Carries and insulates the three copper segments of a small rotor.

- Shaft: 2.2 mm knurl. Datum: the core's end insulation, which the hub butts against.
- Windings rise 2.1 mm from the datum and leave a free radius of 2.25 mm at the shaft.
- Segments: 0.3 mm thick, 1.8 mm inside radius, with 12° gaps between them. Each has a tab, 1.2 mm wide, turned outward with its underside 2.9 mm from the datum; the face of its bend toward the hub has 0.6 mm radius.
- Wires are wrapped on the tabs from 3.0 mm radius outward.
- A retaining ring, 4.12 mm bore and 1.6 mm high, is pressed over the segments from the tabs' level.
- Brushes run beyond that ring, up to 7.1 mm from the datum.
- 17,000 rpm, both directions. 300,000 a year.

The segments need a round seat, a stop in height and something to keep them from creeping round. One moulding in PA6 gives all three and insulates them from the shaft.

The barrel is 3.6 mm across and 7.1 mm long. It passes between the windings and supports the segments over their full length. The bore is 2.12 mm, so the knurl bites by 0.08 mm through a 0.74 mm wall.

A flange from 2.1 to 2.9 mm starts level with the top of the windings and carries the tabs. At 5.8 mm diameter it stops 0.1 mm short of the wrapped wires. Its 0.25 mm root fillet fits under the segments' larger bend.

Three ribs, 0.3 mm wide, stand in the gaps and key the segments. They rise flush with the copper but end level with the retaining ring, so the brushes never touch plastic. The mould parts at the flange.

The model, in CadQuery:

```python
"""Commutator hub."""

import cadquery as cq

BITE = 0.08
ROOT_R = 0.25
POLES = 3
KNURL_D = 2.2
CORE_BORE = KNURL_D - BITE
HUB_D, HUB_L, HUB_FLANGE_D, HUB_FLANGE_Z, HUB_FLANGE_T, RIB_W = 3.6, 7.1, 5.8, 2.1, 0.8, 0.3
SEGMENT_T = 0.3
COMMUTATOR_D = HUB_D + 2 * SEGMENT_T
RING_T = 1.6


def circle_at(part, radius, z):
    return part.edges("%CIRCLE").filter(
        lambda e: abs(e.radius() - radius) < 0.001 and abs(e.Center().z - z) < 0.001
    )


flange = cq.Workplane("XY", origin=(0, 0, HUB_FLANGE_Z)).circle(HUB_FLANGE_D / 2).extrude(HUB_FLANGE_T)
hub = cq.Workplane("XY").circle(HUB_D / 2).extrude(HUB_L).union(flange)
for z in (HUB_FLANGE_Z, HUB_FLANGE_Z + HUB_FLANGE_T):
    hub = circle_at(hub, HUB_D / 2, z).fillet(ROOT_R)

# ribs that key the segments, under the ring
ribs = (
    cq.Workplane("XY", origin=(0, 0, HUB_FLANGE_Z))
    .polarArray(CORE_BORE / 2, 180 / POLES, 360, POLES)
    .rect(HUB_D, RIB_W, centered=(False, True))
    .extrude(HUB_FLANGE_T + RING_T)
    .intersect(
        cq.Workplane("XY", origin=(0, 0, HUB_FLANGE_Z))
        .circle(COMMUTATOR_D / 2)
        .extrude(HUB_FLANGE_T + RING_T)
    )
)

bore = cq.Workplane("XY").circle(CORE_BORE / 2).extrude(HUB_L)

result = hub.union(ribs).cut(bore)
```
